A finger catch keeps a drone's battery from sliding out to the rear. Measure x outward from the battery's middle, y aft from the rear edge of a window in the frame, and z up from that window's centre. The window is 2.2 mm high and 4.3 mm long, in a wall whose inner face is at x 20.6 and outer face at 22.3. The battery's polycarbonate side is at x 20.1, with a recess down to x 17.6 whose corners lie at (y, z) = (-3.7, -1.7), (4.8, 11.1), (27.2, 11.1) and (17.8, -1.7). The frame covers it only ahead of a sloping edge from (3.2, 0) to (10.4, 10.9); a finger reaches the rest. The catch must snap in by itself, let go when pressed, and hold 5 N. It works at every battery change, outdoors; 200,000 a year.

Spring, barb and button can be one moulding if the plastic bends far enough, and polycarbonate also welds to the battery's side. A 1 mm leaf fills the recess's outline but for a gap of 0.2 mm all round, which lets it move. Only a strip along its rear edge reaches the recess's floor and is fixed there, so the rest has 1.4 mm of room to bend inward.

The barb reaches x 21.5, about 0.86 mm behind the frame's wall. Its front is a ramp and its rear face is square. It is 1.4 mm high and 2 mm long at its foot, so 5 N shears it with under 2 MPa.

A grooved pad stands 2.3 mm above the leaf, just behind the frame's edge. It stiffens the leaf, and the bending falls on about 3 mm between pad and root. Over a lever of 11.6 mm the strain is 0.86 x 1 / (2 x 3 x 11.6) = 1.2%. The pad's sharp foot will raise that locally, so a life test is due.

CAD program (FreeCAD, mm):

```python
"""Right latch, on the battery's -x side. y points aft and z up; the window's rear edge lies at y -16.15 and its centre at z 30.5."""

import math
import FreeCAD as App
import Part
from FreeCAD import Vector

BAY_X = 20.35
PACK_X = 20.1
LATCH = [(-19.5, 29, 1), (-11.2, 41.4, 1), (10.7, 41.4, 1.5), (1.5, 29, 1.5)]
LATCH_FLOOR, BARB, BARB_U, BARB_W = 17.6, 0.8, -16.3, (29.8, 31.2)


def outline(x, corners, inset=0.0):
    """A convex polygon (y, z, corner radius) with rounded corners, square to the x axis and moved inward by inset."""
    points = [Vector(x, y, z) for y, z, _ in corners]
    arcs = []
    for k, p in enumerate(points):
        radius = corners[k][2]
        back = (points[k - 1] - p).normalize()
        on = (points[(k + 1) % len(points)] - p).normalize()
        middle = (back + on).normalize()
        half = back.getAngle(on) / 2
        reach = radius / math.tan(half)
        centre = p + middle * (radius / math.sin(half))
        scale = (radius - inset) / radius
        ends = (p + back * reach, centre - middle * radius, p + on * reach)
        arcs.append([centre + (q - centre) * scale for q in ends])
    edges = []
    for k, (start, middle, end) in enumerate(arcs):
        edges.append(Part.Arc(start, middle, end).toShape())
        edges.append(Part.LineSegment(end, arcs[(k + 1) % len(arcs)][0]).toShape())
    return Part.Wire(edges)


def prism(points, direction):
    """A polygon with sharp corners, extruded."""
    return Part.Face(Part.makePolygon(points + [points[0]])).extrude(direction)


LATCH_T, LATCH_ROOT = 1, 2.4


def make_left_latch():
    """A leaf that is fast at its rear end; the button bends it in and frees the barb."""
    leaf = PACK_X - 0.1 - LATCH_T
    latch = Part.Face(outline(leaf, LATCH)).extrude(Vector(LATCH_T, 0, 0))

    # root: a strip along the leaf's sloping rear edge
    high, low = [Vector(0, y, z) for y, z, _ in LATCH[2:]]
    slope = high - low
    high, low = high + slope * 0.1, low - slope * 0.1
    front = Vector(0, -LATCH_ROOT - 0.3 * slope.Length / slope.z, 0)
    rear = Vector(0, 1, 0)
    strip = prism([high + front, low + front, low + rear, high + rear], Vector(30, 0, 0))
    root = Part.Face(outline(LATCH_FLOOR, LATCH)).extrude(Vector(leaf + 0.1 - LATCH_FLOOR, 0, 0))
    root = root.common(strip)

    # button
    corners = [(-12.6, 29.6, 1), (-5.2, 40.8, 1), (3.4, 40.8, 1), (-4.4, 29.6, 1)]
    button = Part.makeLoft([outline(leaf + LATCH_T - 0.1, corners), outline(PACK_X + 2.2, corners, 0.4)], True, True)

    # barb
    tip = BAY_X + 0.35 + BARB
    profile = [(leaf + 0.5, BARB_U - 2), (leaf + LATCH_T, BARB_U - 2), (tip, BARB_U - 0.3), (tip, BARB_U), (leaf + 0.5, BARB_U)]
    barb = prism([Vector(x, y, BARB_W[0]) for x, y in profile], Vector(0, 0, BARB_W[1] - BARB_W[0]))

    latch = latch.multiFuse([root, button, barb]).removeSplitter()
    for k in range(2):  # grip
        groove = [(-9.6 + 2.6 * k, 30.6), (-8.4 + 2.6 * k, 30.6), (-2.2 + 2.6 * k, 39.8), (-3.4 + 2.6 * k, 39.8)]
        latch = latch.cut(prism([Vector(PACK_X + 1.9, y, z) for y, z in groove], Vector(1.1, 0, 0)))
    return latch


result = make_left_latch().mirror(Vector(0, 0, 0), Vector(1, 0, 0))
Part.show(result)
```
